Sixteen places on a patrol robot's suspension need the same retainer, 1,600 pieces a year. Each sits on the end of a shaft with an M5 thread, tapped 8.5 mm deep or more. The shafts are 10, 16 and 17 mm across. What it holds on differs: a damper eye 18 mm across, a plain bush with a 24 mm flange, a flat plate, or a ball bearing whose inner ring is 22.7 mm across and whose outer ring must not be touched. Six of them also lie in 23.5 mm holes in a chassis wall. The axial load reaches 500 N, the screw head must not stand proud, and road water reaches all of them.

One size for all sixteen places means one drawing and one bin. The bearing sets the upper limit: at 22 mm the disc stays on the inner ring. It still overlaps the 17 mm shaft by 2.5 mm all round, and it drops into the 23.5 mm wall holes with 0.75 mm to spare.

A countersunk M5 screw keeps the face flush. Its seat is 11.2 mm across and 2.85 mm deep, so a 3 mm disc would be left with an edge of 0.15 mm. At 5 mm there is 2.15 mm of straight hole below the cone, and an M5 × 12 screw still enters the shaft by about 7 mm.

The disc is laser-cut from 304 plate, which needs no coating in road water, then drilled, countersunk and tumbled.

CAD program (CadQuery, mm):

```python
"""End washer."""

import cadquery as cq

PASS = {2: 2.4, 2.5: 2.9, 3: 3.4, 4: 4.5, 5: 5.5, 6: 6.6, 8: 9}  # clearance holes of ISO coarse threads

END_WASHER_D = 22
size = 5
sink = round(2.24 * size + 0.04, 1)

result = (
    cq.Workplane("XY")
    .circle(END_WASHER_D / 2)
    .extrude(5)
    .faces(">Z")
    .workplane()
    .cskHole(PASS[size], sink, 90)
)
```
